A cargo drone slings its load from a release hook under the fuel tank, and this member carries the hook. It spans between two upright aluminium plates, 4 mm thick, whose facing sides are 500 mm apart, and it lies directly under the sheet that supports the tank. Part of the tank's weight, which is up to 109 kg with 140 L of petrol, therefore rests on it too.

The hook hangs at mid-span from one M8 bolt, 25 mm below that sheet and square to the span. Its clevis is 30 mm wide inside and has 29 mm of room below the bolt. The payload is 120 kg; a jerk on the line may double it, to 2.4 kN. It is open to weather and fuel drips. Twelve are made a year.

The clevis sets the width at 30 mm, so depth has to give the strength. A 50 mm deep tube puts the bolt at mid-height, where the hole costs almost nothing in bending, and leaves 4 mm below it inside the clevis.

With 2 mm walls the section modulus is 4,060 mm³, and at least 3,790 mm³ at mid-span, where the sides are filed and drilled. A load of 2.4 kN at the middle of 500 mm gives at most 300 N m, or 79 MPa. If the whole tank lay on the beam, spread over its length and doubled as well to 2.14 kN, it would add 134 N m. That makes 434 N m, or 114 MPa, and 6061-T6 yields at about 240 MPa. If the welded ends hold it stiffly they see 239 N m, or 59 MPa, which 6061 still bears after welding. The bolt presses on the two filed walls with up to 91 MPa, which is little for 6061-T6.

It is standard rectangular tube in 6061-T6, which welds to the aluminium plates. It is sawn square to 500 mm, filed at the middle, and drilled once through both sides at 8.2 mm and twice through the bottom wall at 5 mm, all before it is welded in.

The two 5 mm holes are drains, 125 mm to each side of mid-span. The plates close the tube's ends, and without drains, rain or petrol that creeps in past the bolt would stand up to 19 mm deep. With one in each half, little stays inside whichever end stands lower. The bending there is at most 250 N m, or 68 MPa beside the hole; three times that at the hole's edge, 203 MPa, is still below yield.

Both sides are filed evenly to 29.6 mm across, over the middle 50 mm. At 30 mm the tube would have no play in the clevis, and extruded tube may run a few tenths of a millimetre wide. The play of 0.4 mm leaves room for 0.1 mm of paint on each side. A tube that comes 30.3 mm wide keeps walls of 1.65 mm there, and the stresses at mid-span are reckoned with these.

CAD program (OpenSCAD, mm):

```openscad
// Keel beam. The origin is on the bolt's axis at mid-span, 25 mm below the tank's sheet; the span runs along y, and z is up.

$fn = 96;

MID = 250;  // half the beam's length
KEEL = [30, 50, 2];
FILED = [29.6, 50];  // width across the sides where the hook's clevis straddles them, and the length filed
DRAINS = [-125, 125];  // one in each half, through the bottom wall only
BOLT_HOLE = 8.2;
DRAIN_HOLE = 5;
eps = 1;

wide = KEEL[0];
high = KEEL[1];
wall = KEEL[2];

module section() {
    difference() {
        square([wide, high], center = true);
        square([wide - 2 * wall, high - 2 * wall], center = true);
    }
}

module keel_holes() {
    rotate([0, 90, 0])
        cylinder(d = BOLT_HOLE, h = wide + 2 * eps, center = true);
    for (y = DRAINS)
        translate([0, y, -high / 2 - eps])
            cylinder(d = DRAIN_HOLE, h = wall + 2 * eps);
}

difference() {
    rotate([90, 0, 0])
        linear_extrude(height = 2 * MID, center = true)
            section();
    for (s = [1, -1])
        translate([s * (FILED[0] / 2 + 1), 0, 0])
            cube([2, FILED[1], high + 2 * eps], center = true);
    keel_holes();
}
```
